- Links the left shaft of a tilting camera platform to its gear wheel and trips a switch at each end of the tilt.
- Positions along the tilt axis are from the head's middle, right positive.
- Gear wheel: its hub ends at x = 3, with a D-shaped socket of Ø7.92, 0.7 mm flat, 10.7 mm deep. The flat faces the rear at mid-travel.
- Left shaft: its end tapers from Ø8.6 to Ø8.26, with two flats, front and rear at mid-travel, 6.4 mm apart at x = −24.2 and 6.06 at x = −17.7, pulled home by a 2 mm tapping screw from the left. The joint must be free of play.
- The platform's width varies slightly, so the distance between wheel and shaft must be able to give.
- Switch levers: 3.2 mm wide, centred at x = −8.1, hinged 8 mm from the axis along the finger, and 2.15 mm to the side of its centreline, at the hard stop. They want a round nose at 19 mm radius, pointing down at mid-travel. Hard stops come at 34.1°.
- A housing boss begins at x = −23.5.
- The switches' board, from x = −5.2 to −4, has a notch of Ø11.4 round the axis. A housing rib at x = −19.6, hollowed to 6.1 mm radius, keeps the cam in line until the shaft is in.
- 20,000 needed yearly.

Three jobs lie on one axis, so I make a single acetal moulding: a socket on the left, a finger in the middle and a plug on the right.

The plug is 8 mm across with a flat, 0.08 mm over its socket, and 4 mm long. It grips without play but can slide. The cam's shoulder stops 0.4 mm short of the wheel's hub, and that gap takes up the platform's variation.

The socket matches the shaft's taper and is slightly tight, so the screw draws the two together. Its sleeve is 11.8 mm across and ends at x = −22.5, 1 mm short of the boss.

The finger is 3 mm thick and ends in a nose of 2 mm radius. Its shank is only 1.6 mm wide. A shank as wide as the nose would crowd the lever's hinge at the hard stop, and a slim one can also spring if a lever bottoms. Small fillets strengthen its root.

CAD program (FreeCAD, mm):

```python
"""Tilt cam. z = 0 is the finger's right side, at x = -7.5 on the tilt axis, and z runs to the right.
At mid-travel the program's +x points down and its +y to the rear. The trunnion is the left shaft."""

import math
import FreeCAD as App
import Part
from FreeCAD import Vector

FINE_DRAFT = 0.5
ROOT_R = 0.5
LEAD_IN = 0.3
PRESS = 0.04
PILOT_D = 1.6
SCREW_GRIP = 4
NOSE_R = 2
TILT_FINGER_W = 1.6  # it stays clear of the switch's hinge at the hard stop, and springs if the lever bottoms
TILT_NOSE_R = 19
JOURNAL_END_X = 24.2
TANG_D = 8.6
TANG_AF = 6.4
TANG_END_X = 17.7
TANG_DRAFT = 1.5
END_PLAY = 0.4  # the gap between the cam's shoulder and the gear wheel's hub
WHEEL_HUB_D = 10.4
WHEEL_HUB_X = 3
SLEEVE_D, SLEEVE_BORE, DOG_D, DOG_FLAT, DOG_L, CAM_END_X = 11.8, 4.5, 8, 0.7, 4, -22.5
FINGER_X, FINGER_T = -7.5, 3


def slope(height, angle):
    return height * math.tan(math.radians(angle))


def taper(d, h, z=0, draft=FINE_DRAFT):
    """A drafted boss or cored hole, d across at its start, running up by h (down if h is negative)."""
    way = Vector(0, 0, 1 if h > 0 else -1)
    return Part.makeCone(d / 2, d / 2 - slope(abs(h), draft), abs(h), Vector(0, 0, z), way)


def d_boss(d, flat, h, z):
    """A drafted round boss with a flat of that depth toward +y."""
    boss = taper(d, h, z).rotated(Vector(0, 0, 0), Vector(0, 0, 1), 90)
    y = d / 2 - flat
    outline = Part.makePolygon([
        Vector(-d, y, z),
        Vector(-d, y - slope(h, FINE_DRAFT), z + h),
        Vector(-d, d, z + h),
        Vector(-d, d, z),
        Vector(-d, y, z),
    ])
    return boss.cut(Part.Face(outline).extrude(Vector(2 * d, 0, 0)))


def tang(z, x, tight=0):
    """The section of a trunnion's two-flatted end, x from the middle of the tilt axis; its socket's is smaller by tight."""
    less = 2 * slope(JOURNAL_END_X - x, TANG_DRAFT) + tight
    r = (TANG_D - less) / 2
    y = (TANG_AF - less) / 2
    half = math.sqrt(r**2 - y**2)
    a, b = Vector(-half, -y, z), Vector(half, -y, z)
    c, d = Vector(half, y, z), Vector(-half, y, z)
    return Part.Wire([
        Part.LineSegment(a, b).toShape(),
        Part.Arc(b, Vector(r, 0, z), c).toShape(),
        Part.LineSegment(c, d).toShape(),
        Part.Arc(d, Vector(-r, 0, z), a).toShape(),
    ])


def finger(nose_r, width):
    """A cam's radial finger, its shank narrower than its round nose."""
    y = width / 2
    neck = nose_r - math.sqrt(NOSE_R**2 - y**2)
    a, b = Vector(0, -y, 0), Vector(neck, -y, 0)
    c, d = Vector(neck, y, 0), Vector(0, y, 0)
    return Part.Face(Part.Wire([
        Part.LineSegment(a, b).toShape(),
        Part.Arc(b, Vector(nose_r + NOSE_R, 0, 0), c).toShape(),
        Part.LineSegment(c, d).toShape(),
        Part.LineSegment(d, a).toShape(),
    ]))


def tang_socket(mouth_x, floor_z, way):
    """The tapered socket for a trunnion's end, which opens toward way (1 or -1) from its floor, and the hole for its screw."""
    mouth_z = floor_z + way * (mouth_x - TANG_END_X)
    socket = Part.makeLoft([
        tang(floor_z, TANG_END_X, 2 * PRESS),
        tang(mouth_z - way * LEAD_IN, mouth_x - LEAD_IN, 2 * PRESS),
        tang(mouth_z, mouth_x, -LEAD_IN),
    ], True, True)
    return socket, taper(PILOT_D, -way * SCREW_GRIP, floor_z)


top, floor = WHEEL_HUB_X - FINGER_X, -TANG_END_X - FINGER_X

cam = taper(SLEEVE_D, CAM_END_X - FINGER_X)
cam = cam.fuse(taper(WHEEL_HUB_D, top - END_PLAY)).removeSplitter()
cam = cam.fuse(finger(TILT_NOSE_R, TILT_FINGER_W).extrude(Vector(0, 0, -FINGER_T))).removeSplitter()
roots = [
    e for e in cam.Edges
    if e.BoundBox.ZLength > FINGER_T / 2
    and 0 < e.CenterOfMass.x < SLEEVE_D / 2
    and abs(e.CenterOfMass.y) > TILT_FINGER_W / 4
]
cam = cam.makeFillet(ROOT_R, roots)

# plugs into the gear wheel, as deep as the platform's width asks
dog = d_boss(DOG_D + 2 * slope(END_PLAY, FINE_DRAFT), DOG_FLAT, DOG_L, top - END_PLAY)
cam = cam.fuse(dog).removeSplitter()
dog_end = top - END_PLAY + DOG_L
cam = cam.makeChamfer(LEAD_IN, [e for e in cam.Edges if e.CenterOfMass.z > dog_end - 0.001])

for cutter in tang_socket(-CAM_END_X, floor, -1):
    cam = cam.cut(cutter)
cam = cam.cut(taper(SLEEVE_BORE, dog_end - floor - SCREW_GRIP, floor + SCREW_GRIP, -FINE_DRAFT))

result = cam
Part.show(result)
```
